- Back wall of a pipetting machine's column; the lift's rails run on its front. 150 a year.
- Datum: middle of its foot; z upwards; mm.
- Front: two rails, x ±34, M3 screws at 40 pitch from z 115.5 to 355.5. Two sensors, x 0, z 174 and 281, M3, 19 apart, leads to the back. Two 12 mm stop pins, x 0, z 92 and 379.
- Back: circuit board, M3 at x ±45, z 45 and 145. A 10 mm cable crosses at x 47, z 387.
- Sides: ribs at x ±56, M5 screws at z 25, 200, 375.
- Foot: M5 screws at x ±25; 6 mm dowels at x ±44, 7 high. Top plate at z 400: M5 at x ±25.
- Load: the stalled lift presses tips with 1,300 N. Four carriages, 104 apart in height, then push or pull the rails with 550 N each. A stop pin can take 1,300 N.

The rails need a flat, stiff face, so I start from ground aluminium plate, 112 x 400 x 12 mm, mill it and anodise it black.

Each carriage pulls or pushes 22 mm from the nearer rib. That is 550 x 22 = 12.1 N m. Even if only a 27 mm strip carried it, less one 3 mm screw hole, the stress would be 12,100 / 576 = 21 MPa.

The edges also ask for 12 mm. They take M5 threads, 17 deep, for ribs, base and top plate, and 3.5 mm of metal remains on either side of each. The foot has two 6.02 mm holes, 10 mm deep, which slip over the dowels and set the column's place.

The stop pins are pressed through the full thickness, because they must hold a stalled lift.

Rail, sensor and board threads go right through. Three 12 mm holes pass the sensors' leads and the cable to the electronics behind; their edges are eased to protect the insulation.

The part in OpenSCAD (millimetres):

```openscad
// Upright, lying on its back. Seen from the front, x runs to the right and y up.
// y = 0 is at half height, the brief's z 200; z runs from the back (0) to the front (12).
// FRONT therefore points to the foot.

$fn = 96;
eps = 0.01;

UP = [0, 0, 1];
FRONT = [0, -1, 0];

function grid(xs, ys) = [for (y = ys, x = xs) [x, y]];
function row(count, pitch, middle = 0) =
    [for (k = [0 : count - 1]) middle + (k - (count - 1) / 2) * pitch];

TAPPED = 17;  // depth of blind M5 holes
PRESS = 0.02;
STOP_PRESS = 0.03;
STOP_D = 6;
LIFT_STOP_D = 12;
BASE_Z = 85;
BASE_T = 10;
TABLE_Z = BASE_Z + BASE_T;
RAIL_PITCH = 40;
SENSOR_PITCH = 19;
LEAD_HOLE = 12;
LEAD_MOUTH = 14;
ARM_XS = row(2, 68);
UPRIGHT_T = 12;
UPRIGHT_W = 112;
FRAME_H = 400;
FRAME_MID = TABLE_Z + FRAME_H / 2;
UPRIGHT_END_XS = row(2, 50);
COLUMN_DOWEL_XS = row(2, 88);
COLUMN_DOWEL_IN = 7;  // how far the foot's dowels reach into the upright
RIB_BOLT_ZS = row(3, 175, FRAME_MID);
BOARD_W = 100;
BOARD_H = 110;
BOARD_Z = 190;
BOARD_BOLTS = grid(row(2, BOARD_W - 10), row(2, BOARD_H - 10, BOARD_Z));
LIFT = [-111, 20];
SLIDE_Z = 376;
SLIDE_H = 144;
LIFT_RAIL_Z = SLIDE_Z + (LIFT[0] + LIFT[1]) / 2;
LIFT_RAIL_HOLES = 7;
LIFT_RAIL_BOLTS = grid(ARM_XS, row(LIFT_RAIL_HOLES, RAIL_PITCH, LIFT_RAIL_Z));
LIFT_STOPS = [for (i = [0, 1]) [0, row(2, SLIDE_H + LIFT_STOP_D, SLIDE_Z)[i] + LIFT[i]]];
CABLE_HOLE = [47, 482];
LIFT_VANE_Z = 356;
PICK_UP = -87;  // middle of the lift's travel in which the nozzles enter racked tips
LIFT_SENSOR_Z = LIFT_VANE_Z + LIFT[1];
PICK_UP_SENSOR_Z = LIFT_VANE_Z + PICK_UP;
LIFT_SENSOR_BOLTS = grid(row(2, SENSOR_PITCH), [LIFT_SENSOR_Z, PICK_UP_SENSOR_Z]);

// Holes from a face that looks toward out; without a depth they are blind threads.
module drill(points, z, d, depth = TAPPED, out = UP) {
    for (p = points)
        translate([p[0], p[1], z])
            rotate([0, acos(out[2]), atan2(out[1], out[0])])
                translate([0, 0, -depth])
                    cylinder(d = d, h = depth + eps);
}

// Holes for cables through a plate, with both edges eased.
module lead_holes(points, t) {
    r = LEAD_HOLE / 2;
    mouth = LEAD_MOUTH / 2;
    ease = mouth - r;
    for (p = points)
        translate([p[0], p[1], 0])
            rotate_extrude()
                polygon([
                    [0, -eps], [mouth + eps, -eps], [r, ease],
                    [r, t - ease], [mouth + eps, t + eps], [0, t + eps]
                ]);
}

// Points of a standing plate, with their heights counted from its own origin.
function above(z0, points) = [for (p = points) [p[0], p[1] - z0]];

t = UPRIGHT_T;
mid = UPRIGHT_T / 2;

difference() {
    translate([-UPRIGHT_W / 2, -FRAME_H / 2, 0])
        cube([UPRIGHT_W, FRAME_H, t]);

    drill(above(FRAME_MID, concat(LIFT_RAIL_BOLTS, BOARD_BOLTS, LIFT_SENSOR_BOLTS)), t, 3, t + eps);
    drill(above(FRAME_MID, LIFT_STOPS), t, LIFT_STOP_D - STOP_PRESS, t + eps);
    lead_holes(above(FRAME_MID, [[0, LIFT_SENSOR_Z], [0, PICK_UP_SENSOR_Z], CABLE_HOLE]), t);
    drill(grid(COLUMN_DOWEL_XS, [-FRAME_H / 2]), mid, STOP_D + PRESS, COLUMN_DOWEL_IN + 3, FRONT);
    for (s = [-1, 1]) {
        drill(grid(UPRIGHT_END_XS, [s * FRAME_H / 2]), mid, 5, out = [0, s, 0]);
        drill(above(FRAME_MID, grid([s * UPRIGHT_W / 2], RIB_BOLT_ZS)), mid, 5, out = [s, 0, 0]);
    }
}
```
